- Covers the end of an arm's pivot and keeps the arm's side wall from being pushed off.
- The pivot pin is 12 mm across, ends flush with the wall's outer face, and has an M5 thread 13 mm deep.
- The wall is 4 mm thick. Inside it a disc spring pushes outward with about 580 N, round the pin.
- A 4 mm hole goes through the wall 24 mm from the pin's axis and has to be hidden.
- The wall's outer face is flat to 35 mm from the axis, then rounds off.
- Outside: sleeves, drapes and cables pass close by, and the arm is wiped with disinfectant.
- Quantity: 1,200 a year, eight on each cart.

The spring's 580 N goes through the cap into one central M5 screw, about 41 MPa in its thread. Any light disc could do that, so the size comes from the cover's job. The hidden hole ends 26 mm from the axis and the wall's flat ends at 35 mm. A radius of 29 mm lies between the two.

The cap is round with a central hole, so it is turned from 6061-T6 bar, drilled, countersunk and parted off.

It is 4 mm thick. The countersink for the M5 head takes 2.9 mm, so the head lies flush with over 1 mm of metal below it. The rim is only 1 mm high, and from there a bevel rises 3 mm over 8 mm. Cloth and cables slide over it. Dirt can still lodge in the square corner, 1 mm high, where the rim meets the wall, and in the screw's socket. A cloth run round the rim wipes out the corner but can't enter a socket 3 mm across, so the socket must be filled flush with silicone once the screw is tight. The back is flat and bears on the wall and on the pin's end.

The model, in FreeCAD:

```python
"""Pivot cap."""

import FreeCAD as App
import Part
from FreeCAD import Vector

PIVOT_CAP_D, PIVOT_CAP_T, PIVOT_CAP_BEVEL = 58, 4, 8
CLEAR = {3: 3.4, 4: 4.5, 5: 5.5, 6: 6.6, 8: 9}


def drill(d, depth):
    return Part.makeCylinder(d / 2, depth, Vector(0, 0, -depth))


def sink(m, depth, under=0):
    """A clearance hole for an ISO 10642 head, which lies flush or so far under the face."""
    head_r = 1.12 * m + under
    head_h = head_r - CLEAR[m] / 2
    head = Part.makeCone(CLEAR[m] / 2, head_r, head_h, Vector(0, 0, -head_h))
    return drill(CLEAR[m], depth).fuse(head)


r = PIVOT_CAP_D / 2
rim = Part.makeCylinder(r, 1)
bevel = Part.makeCone(r, r - PIVOT_CAP_BEVEL, PIVOT_CAP_T - 1, Vector(0, 0, 1))
cap = rim.fuse(bevel).removeSplitter()
cap = cap.cut(sink(5, PIVOT_CAP_T).translated(Vector(0, 0, PIVOT_CAP_T))).removeSplitter()

result = cap
Part.show(result)
```
